Behind a 60 mm square servo motor sits an encoder 44 mm across, whose wires reach 17 mm back from the bracket's rear face. It needs an enclosure to IP65 that stands about 100 °C inside, 50,000 times a year.

The bracket has M3 threads, 6 mm deep, at (±15.5, 26) and (±26, −15.5), and open pockets for other screws at (±26.5, 16.5) and (±16.5, −26.5), which must stay outside the seal. A 1 mm rubber gasket lies between and should be squeezed to 0.8 mm. Long keys pass along the corners to M5 heads, 8.5 mm wide, centred at (±24.75, ±24.75).

On top, 34.6 mm from the axis and 12.5 mm behind the bracket, a connector with an 18 x 15.4 mm foot is seated. It has an 8.8 mm spigot, a 9 x 1.5 O-ring, and two ST2.2 screws at (−6.5, 5) and (6.5, −5) that reach 5.5 mm down.

Glass-filled PBT, injection-moulded, gives the box, the connector's pad and all screw holes without machining. One slide forms the pad and its holes; everything else draws along the axis with 0.6° to 3° of draft.

The outer walls are 2 mm, and the outline is 59.6 mm square with the motor's corner flutes. Lobes carry the sealing line inside all eight screws; the four without a cover screw are cored so that they don't sink. At the rim this leaves only 0.8 mm of wall between core and inside. It is the seal's narrowest place, though the bracket is solid behind the gasket there.

Four collars stand 0.8 mm out of the rim. The screws draw them down on the bracket, so the gasket's squeeze doesn't depend on torque. Screw heads are sunk to 15.5 mm from the rim, where an M3 x 22 takes 5.7 mm of thread.

The pad is 19 x 16.5 mm with a 9 mm bore. Its O-ring recess is 1.15 mm deep, which squeezes the 1.5 mm cord by 23%. Pilot holes are 1.9 x 6.1 mm.

CAD program (FreeCAD, mm):

```python
"""Encoder cover. z = 0 is its rim, 0.8 mm behind the bracket's rear face; z points forward to the bracket, y up."""

import math
import FreeCAD as App
import Part
from FreeCAD import Vector

SQUARE = 60
FLUTE_AT = 19.5  # from the axis to a flute's wall; clears an M5 cap screw's head
FLUTE_R = 5
DRAFT = 1
FINE_DRAFT = 0.6
CORE_DRAFT = 3
GASKET_GAP = 0.8
COVER_L = 21.5
M3_CLEAR = 3.4
TIE_AT = (-26.5, 16.5)
COVER_SCREW_AT = (-15.5, 26)
COVER_SEAT = 15.5
COVER_POCKET_R = 3.8
COVER_SQUARE = 59.6
COVER_EDGE_R = 2
COVER_END_R = 1.5
COVER_WALL = 2
COVER_LOBE_R = 5.3
COVER_CORE_D, COVER_CORE_AT = 5, (-25.2, 15)  # cores the lobes that have no screw
COVER_STOP_D = 5.8
PAD = (19, 16.5, 3)  # across, along, corner radius
PAD_AT = 11.7  # behind the cover's rim
PAD_TOP = 34.6
PAD_BORE = 9
PAD_GROOVE = (2, 1.15)
PAD_PILOT = (1.9, 6.1)  # diameter and depth for ST2.2
SOCKET_SCREW_AT = (6.5, 5)


def polar(radius, angle):
    return radius * math.cos(math.radians(angle)), radius * math.sin(math.radians(angle))


def swung(point, angle):
    return polar(math.hypot(*point), math.degrees(math.atan2(point[1], point[0])) + angle)


def four_corners(point):
    return [swung(point, 90 * k) for k in range(4)]


def both_sides(point):
    """One place beside each flute: this one, the next a quarter turn on, and their mirror images."""
    return [(side * x, y) for x, y in (point, swung(point, 90)) for side in (1, -1)]


TIE_SCREWS = both_sides(TIE_AT)
COVER_SCREWS = both_sides(COVER_SCREW_AT)


def outline(rounds, inset, z):
    """A wire of arcs and their tangent lines, drawn anticlockwise.

    Each round is (x, y, radius), its radius negative where the outline is hollow.
    """
    following = rounds[1:] + rounds[:1]
    normals = []
    for (x1, y1, r1), (x2, y2, r2) in zip(rounds, following):
        gap = math.hypot(x2 - x1, y2 - y1)
        angle = math.atan2(y2 - y1, x2 - x1) - math.acos(round((r1 - r2) / gap, 12))
        normals.append(Vector(math.cos(angle), math.sin(angle), 0))
    edges = []
    for i, (x, y, r) in enumerate(rounds):
        before, after = normals[i - 1], normals[i]
        middle = before + after
        middle.normalize()
        centre = Vector(x, y, z)
        start, half, end = [centre + n * (r - inset) for n in (before, middle, after)]
        edges.append(Part.Arc(start, half, end).toShape())
        x2, y2, r2 = following[i]
        onward = Vector(x2, y2, z) + after * (r2 - inset)
        if end.distanceToPoint(onward) > 1e-6:  # touching arcs need no line
            edges.append(Part.LineSegment(end, onward).toShape())
    return Part.Wire(edges)


def drafted(rounds, z, amount, taper):
    """The outline at that height, extruded up or down and narrowing as it goes; a negative taper widens it."""
    inset = abs(amount) * math.tan(math.radians(taper))
    return Part.makeLoft([outline(rounds, 0, z), outline(rounds, inset, z + amount)], True, True)


def drafted_pin(d, base, direction, length, taper):
    return Part.makeCone(d / 2, d / 2 - length * math.tan(math.radians(taper)), length, base, direction)


def rounded_square(across, along, radius, at=(0, 0)):
    x, y = across / 2 - radius, along / 2 - radius
    return [(at[0] + i * x, at[1] + j * y, radius) for i, j in ((1, 1), (-1, 1), (-1, -1), (1, -1))]


def open_corner(at, radius, size=20):
    """A notch that is rounded about a screw at `at` and opens away from the origin."""
    return rounded_square(size, size, radius, [v + math.copysign(size / 2 - radius, v) for v in at])


def fluted(square, edge):
    """The body's outline: a square with a flute at each corner."""
    at = FLUTE_AT + FLUTE_R - (SQUARE - square) / 2
    side, wall = square / 2 - edge, at - FLUTE_R - edge
    corner = [(side, wall, edge), (at, at, -FLUTE_R), (wall, side, edge)]
    return [swung((x, y), 90 * k) + (r,) for k in range(4) for x, y, r in corner]


def cover_room(wall=COVER_WALL):
    """The cover's inside, which keeps the sealing line within all eight screws."""
    side, depth = COVER_SQUARE - 2 * wall, COVER_L - COVER_WALL
    room = drafted(rounded_square(side, side, 1), 0, -depth, DRAFT)  # the flutes take its corners
    notches = [open_corner(at, COVER_LOBE_R + wall - COVER_WALL) for at in TIE_SCREWS + COVER_SCREWS]
    notches += [open_corner(at, FLUTE_R + wall + 0.3) for at in four_corners((FLUTE_AT + FLUTE_R,) * 2)]
    for notch in notches:
        room = room.cut(drafted(notch, 0, -depth, -DRAFT))
    return room


UP, DOWN = Vector(0, 0, 1), Vector(0, 0, -1)
INWARD = Vector(0, -1, 0)  # from the pad's top to the axis

pad_foot = COVER_SQUARE / 2 - COVER_WALL + 0.2
pad_h = PAD_TOP - pad_foot
top = Vector(0, PAD_TOP, -PAD_AT)

cover = drafted(fluted(COVER_SQUARE, COVER_EDGE_R), 0, -COVER_L, DRAFT)
cover = cover.makeFillet(COVER_END_R, [e for e in cover.Edges if e.CenterOfMass.z < -COVER_L + 0.01])

pad = drafted(rounded_square(*PAD), 0, pad_h, DRAFT)
pad = pad.makeFillet(0.4, [e for e in pad.Edges if e.CenterOfMass.z > pad_h - 0.01])
topside = App.Placement(Vector(0, pad_foot, -PAD_AT), App.Rotation(Vector(1, 0, 0), -90))
cover = cover.fuse(pad.transformed(topside.toMatrix())).removeSplitter()

cover = cover.cut(cover_room())
for at in COVER_SCREWS:
    cover = cover.cut(drafted(open_corner(at, COVER_POCKET_R), -COVER_L, COVER_L - COVER_SEAT, DRAFT))

stops = [drafted_pin(COVER_STOP_D, Vector(x, y, 0), UP, GASKET_GAP, CORE_DRAFT) for x, y in COVER_SCREWS]
cover = cover.multiFuse(stops).removeSplitter()

holes = [drafted_pin(M3_CLEAR + 0.3, Vector(x, y, GASKET_GAP), DOWN, COVER_SEAT + 1, FINE_DRAFT) for x, y in COVER_SCREWS]
holes += [drafted_pin(COVER_CORE_D, Vector(x, y, 0), DOWN, COVER_L - COVER_WALL, DRAFT) for x, y in both_sides(COVER_CORE_AT)]
holes.append(drafted_pin(PAD_BORE, top, INWARD, pad_h + COVER_WALL, FINE_DRAFT))
holes.append(Part.makeCylinder(PAD_BORE / 2 + PAD_GROOVE[0], PAD_GROOVE[1], top, INWARD))
for i in (-1, 1):  # two take the socket's screws, two core the corners
    for j in (-1, 1):
        at = top + Vector(i * SOCKET_SCREW_AT[0], 0, j * SOCKET_SCREW_AT[1])
        holes.append(Part.makeCylinder(PAD_PILOT[0] / 2, PAD_PILOT[1], at, INWARD))
for hole in holes:
    cover = cover.cut(hole)

result = cover.removeSplitter()
Part.show(result)
```
